- The roof of a quadcopter's body, and the seat of its battery.
- Positions are from the aircraft's centre, x forward, y left.
- It stands on eight M3 posts: (71, ±16.2), (36, ±9.7), (−36, ±9.7) and (−88.5, ±10.2).
- At the nose it also clamps the two upright cheeks that hold the camera. They are 2.5 mm thick, centred on y = ±10.75, and their top edges run from x = 43 to 80, 0.04 mm higher than the posts.
- Screws: seven countersunk M3 with 6 mm heads, and one pan head (5.6 mm wide, 2.4 mm high) at (36, 9.7).
- The battery rests on a 2 mm rubber pad between x = 32 and −72 and presses with up to 80 N. No screw may touch it.
- At the nose, a camera lens 15 mm across rises through this level when it is tilted up, to 78° above level at most. Its pivot is at x = 76.3, 11.5 mm below the underside.
- At the tail, two 3.8 mm battery leads come up side by side just behind x = −86.
- Mass counts. Outdoor use.
- 20,000 a year.

The battery sets the thickness. If all 80 N falls between the middle posts, 72 mm apart, the moment at x = 15.5 is about 590 N mm. The windows leave 10.7 mm of width there, so at 2.5 mm the stress is 590/(10.7 × 2.5²/6) = 53 MPa, roughly half of what a phenolic laminate bears. At 2 mm it would be over 80 MPa.

The plate is routed from sheet. A lattice of triangular windows takes out mass and leaves a rib along the middle and a band at each edge. Their corners have a radius of 1.1 mm for a 2 mm cutter.

Seven holes are countersunk. The eighth is counterbored 1 mm, so its pan head stands 1.4 mm up and stays 0.6 mm under the battery. The nose is notched back to about x = 70 for the lens, and the tail is notched for the leads. There are also six small slots and three round holes.

The part in CadQuery (millimetres):

```python
"""Top plate."""

import math
import cadquery as cq

SIDES = (-1, 1)
TOP_T = 2.5
M3_CLEAR = 3.2
SUNK_HEAD_D = 6
PAN_SEAT_DEPTH = 1
ROUTER_R = 1.1  # smallest inside corner of the routed plates
NOSE_POST, MID_POST, TAIL_POST = (71, 16.2), (36, 9.7), (-88.5, 10.2)
NOSE_POSTS = [(NOSE_POST[0], s * NOSE_POST[1]) for s in SIDES]
TAIL_POSTS = [(TAIL_POST[0], s * TAIL_POST[1]) for s in SIDES]
MID_POSTS = [(e * MID_POST[0], s * MID_POST[1]) for e in (1, -1) for s in SIDES]
SUNK_POSTS = [post for post in NOSE_POSTS + MID_POSTS + TAIL_POSTS if post != MID_POST]  # that one has the pan head screw
TOP_OUTLINE = [(69.5, 0, 9), (74, 9, 6), (81, 11, 1.5), (78, 17.5, 6), (70.5, 22, 4.5), (64, 14.7, 5), (43, 14.7, 5), (38, 16, 6),
               (31, 14.3, 6), (-30, 14.3, 8), (-37, 17.3, 5), (-43, 17.3, 5), (-49, 14, 8), (-71, 11.8, 8), (-79, 14.8, 4),
               (-85, 13.8, 5), (-92.8, 14.3, 3.8), (-92.8, 6.3, 3.8), (-85, 6, 3), (-83.5, 0, 8)]
LATTICE_RIB, LATTICE_Y, LATTICE_NODE, LATTICE_BAY = 1.2, 10.5, 15.5, 11
LATTICE = [*([(e * LATTICE_NODE, LATTICE_RIB), (e * (LATTICE_NODE + LATTICE_BAY), LATTICE_Y), (e * (LATTICE_NODE - LATTICE_BAY), LATTICE_Y)] for e in SIDES),
           *([(e * LATTICE_RIB, LATTICE_RIB), (e * LATTICE_BAY, LATTICE_RIB), (e * LATTICE_RIB, LATTICE_Y - 1)] for e in SIDES),
           [(-20, LATTICE_RIB), (-28, 8.4), (-37, LATTICE_RIB)]]
TOP_SIDE_WINDOWS = [[(21, LATTICE_RIB), (41, LATTICE_RIB), (29, 8.4)], [(57, 5), (63, 1.8), (69, 3), (67, 7), (59, 9.3)]]
TOP_CENTRE_WINDOWS = [[(47, 11, ROUTER_R), (42.3, 0, 3)], [(-41, 0, 1.5), (-61, 5.5, 2), (-67, 0, 2)]]
TOP_SLOTS_X, TOP_SLOT_Y, TOP_SLOT, TOP_SLOT_ANGLE = (48.5, 55, 61.5), 11.8, (3.4, 2 * ROUTER_R), 60
LEAD_HOLE_X, LEAD_HOLE_D, TIE_HOLE_Y, TIE_HOLE_D = -76.5, 7.5, 6.8, 2


def both_halves(half):
    """The corners of an outline that is symmetric about the X axis."""
    return [*half, *((x, -y, *r) for x, y, *r in reversed(half) if y)]


def rounded(corners, radius=0):
    """A flat outline with a radius at each corner: its own, or else the one given."""
    points = [cq.Vector(*c[:2]) for c in corners]
    outline = cq.Workplane("XY")
    for k, (corner, at) in enumerate(zip(corners, points)):
        r = corner[2] if len(corner) > 2 else radius
        back, on = (points[k - 1] - at).normalized(), (points[(k + 1) % len(points)] - at).normalized()
        half = math.acos(back.dot(on)) / 2
        reach, cut = r / math.tan(half), r / math.sin(half) - r
        start = at + back * reach
        outline = outline.lineTo(start.x, start.y) if k else outline.moveTo(start.x, start.y)
        outline = outline.threePointArc(at + (back + on).normalized() * cut, at + on * reach)
    return outline.close()


plate = rounded(both_halves(TOP_OUTLINE)).extrude(TOP_T)
for s in SIDES:
    for window in LATTICE + TOP_SIDE_WINDOWS:
        plate = plate.cut(rounded([(x, s * y) for x, y in window], ROUTER_R).extrude(TOP_T))
    slots = (
        cq.Workplane("XY")
        .pushPoints([(x, s * TOP_SLOT_Y) for x in TOP_SLOTS_X])
        .slot2D(*TOP_SLOT, angle=s * TOP_SLOT_ANGLE)
        .extrude(TOP_T)
    )
    plate = plate.cut(slots)
for window in TOP_CENTRE_WINDOWS:
    plate = plate.cut(rounded(both_halves(window)).extrude(TOP_T))

result = (
    plate.faces(">Z").workplane(origin=(0, 0, TOP_T))
    .pushPoints([(LEAD_HOLE_X, 0)])
    .hole(LEAD_HOLE_D)
    .pushPoints([(LEAD_HOLE_X, s * TIE_HOLE_Y) for s in SIDES])
    .hole(TIE_HOLE_D)
    .pushPoints(SUNK_POSTS)
    .cskHole(M3_CLEAR, SUNK_HEAD_D, 90)
    .pushPoints([MID_POST])
    .cboreHole(M3_CLEAR, SUNK_HEAD_D, PAN_SEAT_DEPTH)
)
```
